- Insulating shell of a 48 V, 15 A board connector on a robot joint; 3,000 a year, two side by side in each joint.
- Datum: board's top face, z = 0.
- Contacts: two Ø2 brass pins, 5 mm apart, standing up to z = 9.9. They must be held upright and guarded from touch.
- Mating XT30 cable plug: enters from above, 6.5 deep, into an opening of 9.1 × 4.0 with two corners cut at the minus end.
- Top of the connector at z = 10.9.
- Cover window for the pair: 11.8 × 14.2, with the plugs' centres 7.6 mm apart across it.
- Plugging force up to 45 N. It must be impossible to plug in backwards.

Reversed polarity would destroy the drive, so the shape itself must refuse it. Two corners at the minus end are bevelled, 1.4 mm outside, and the opening follows them.

The shell is 10.3 × 5.2 mm, with 0.6 mm walls round the opening. Two of them at 7.6 mm spacing leave 2.4 mm between and 0.7 mm to the window at each side. Below the 6.5 mm opening, 4.4 mm of solid floor remains. It guides each pin over more than twice its diameter and takes the plugging force to the board. The rim stands 1 mm over the pins, so that a flat metal part laid on top can't bridge them.

PA6 is tough enough for thin walls that are plugged often. All surfaces run along the plug's axis, so a mould that opens that way needs no slides.

The part in CadQuery (millimetres):

```python
"""Power plug. The bevelled end, at +X, keys it and marks minus."""

import cadquery as cq

OUTPUT_PROUD = 7  # output face to fixed face
FRONT_RING_L, REAR_RING_L, FLANGE_L = 8.5, 5, 1.5  # output bearing's outer ring, the ring behind it, flexspline flange
MOTOR_L = 20
BRAKE_L = 20
OVERALL_L = 82
Z_SPLIT = OUTPUT_PROUD + FRONT_RING_L
Z_FLANGE = Z_SPLIT + REAR_RING_L
Z_MOTOR = Z_FLANGE + FLANGE_L
Z_BRAKE = Z_MOTOR + MOTOR_L
Z_COVER = Z_BRAKE + BRAKE_L
COVER_SPIGOT_L = 2.3
Z_LOBES = Z_COVER + COVER_SPIGOT_L
SEAT_EAR_T = 1.2
DRIVER_T = 1.6
STANDOFF_L = 4
Z_STANDOFF = Z_LOBES + SEAT_EAR_T
Z_DRIVER = Z_STANDOFF + STANDOFF_L
Z_PARTS = Z_DRIVER + DRIVER_T
XT30_L, XT30_W, XT30_WALL, XT30_DEPTH, XT30_BEVEL = 10.3, 5.2, 0.6, 6.5, 1.4  # AMASS XT30UPB-M
XT30_PITCH = 5
XT30_PIN_D = 2
XT30_H = OVERALL_L - Z_PARTS


def outline(wall, low):
    return (
        cq.Workplane("XY", origin=(0, 0, low))
        .box(XT30_L - 2 * wall, XT30_W - 2 * wall, XT30_H - low, centered=(True, True, False))
        .edges("|Z").edges(">X").chamfer(XT30_BEVEL - wall / 2)
        .edges("|Z").fillet(XT30_WALL + 0.2 - wall)
    )


plug = (
    outline(0, 0)
    .cut(outline(XT30_WALL, XT30_H - XT30_DEPTH))
    .faces("<Z").workplane()
    .rarray(XT30_PITCH, 1, 2, 1)
    .hole(XT30_PIN_D)
)

result = plug
```
